At the front of a sumo robot, this piece slides on the ring and gets under the rival. It lies on a flat steel ramp 98 mm wide that slopes at 24.5° to the ring. Measured down the slope from the ramp's upper corner, the flat runs from 0.8 to 16.5 mm, and its surface, carried on, would meet the ring at 21.5 mm. A rival's charge puts 100 N horizontally on the edge, sometimes on only a centimetre of it. Nothing may stand up from the slope, and the class allows 100 mm of width. The ring is smooth, and the hall dry and dusty. We need 600 a year.

A local blow decides the material. The strip starts 1.2 mm down the ramp and is 21 mm wide, so 5.7 mm overhangs the lip. Of the 100 N, 41 N acts across the blade; on 10 mm of edge, 0.61 mm thick, that makes 41 × 5.7 / (10 × 0.61² / 6) = 380 MPa, and about 600 MPa where a keyed cut-out reaches past the lip and takes 3.7 mm of that width. Mild steel would stay bent, while hardened and tempered spring steel springs back.

It is laser cut from strip to the full 100 mm that the class allows, with a tolerance of +0/−0.2 mm, so that no blade comes out too wide. The edge is ground at 18° from both faces, which leaves the lower bevel about 6° clear of the ring, so only the edge touches. That edge is a 36° point and cuts fingers, so each blade comes with a push-on plastic edging for 0.6 mm sheet, 100 mm long. Its slot is 5 mm deep, which grips the flat behind the 0.9 mm bevels and ends 0.7 mm short of the ramp's lip. It goes on straight after grinding and stays on whenever the robot is off the ring. It comes off only for bonding, as the bare edge then lies on a flat plate to set the blade's place, and for oiling and wiping, which go from the back towards the edge; each time the blade is handled in cut-resistant gloves. The back 15.3 mm is bonded, and no screw head stands in the rival's way. The steel stays bare, oiled for storage except on the bond face, and is wiped dry before a bout, as oil on the ring would cost the tyres their grip. The round holes and keyed cut-outs take no fasteners.

The model, in build123d:

```python
"""Blade: y = 0 is its back, 1.2 mm down the ramp from the upper corner; z = 0 is its bonded face, and the edge points to -y."""

import math
from build123d import *

BLADE_L = 100
BLADE_W = 21
BLADE_T = 0.61
BLADE_BEVEL = 18
BLADE_HOLE_X, BLADE_HOLE_D = 41.6, 5
BLADE_KEY_X, BLADE_KEY_D, BLADE_KEY_W, BLADE_LOBE = 30.3, 10.3, 6, 5


def blade_outline():
    with BuildSketch() as key:
        Circle(BLADE_KEY_D / 2)
        Rectangle(BLADE_KEY_W, BLADE_KEY_D + 1, mode=Mode.INTERSECT)
        with Locations((-BLADE_LOBE / 2, 0)):
            SlotCenterToCenter(BLADE_LOBE, BLADE_HOLE_D)
    with BuildSketch() as middle:
        Circle(BLADE_KEY_D / 2)
        Rectangle(BLADE_KEY_D + 1, BLADE_HOLE_D, mode=Mode.INTERSECT)
        Circle(BLADE_KEY_W / 2)
    with BuildSketch() as strip:
        with Locations((0, -BLADE_W / 2)):
            Rectangle(BLADE_L, BLADE_W)
            add(middle.sketch, mode=Mode.SUBTRACT)
            with PolarLocations(BLADE_KEY_X, 2):
                add(key.sketch, mode=Mode.SUBTRACT)
            with PolarLocations(BLADE_HOLE_X, 2):
                Circle(BLADE_HOLE_D / 2, mode=Mode.SUBTRACT)
    return strip.sketch


outline, bevel = blade_outline(), BLADE_T / 2 / math.tan(math.radians(BLADE_BEVEL))
with BuildPart() as blade:
    extrude(outline, BLADE_T)
    with BuildSketch(Plane.YZ):  # the edge is a 36 degree point, kept under a push-on edging off the ring
        Polygon((-BLADE_W, BLADE_T / 2), (bevel - BLADE_W, 0), (0, 0), (0, BLADE_T), (bevel - BLADE_W, BLADE_T), align=None)
    extrude(amount=BLADE_L, both=True, mode=Mode.INTERSECT)

result = blade.part
```
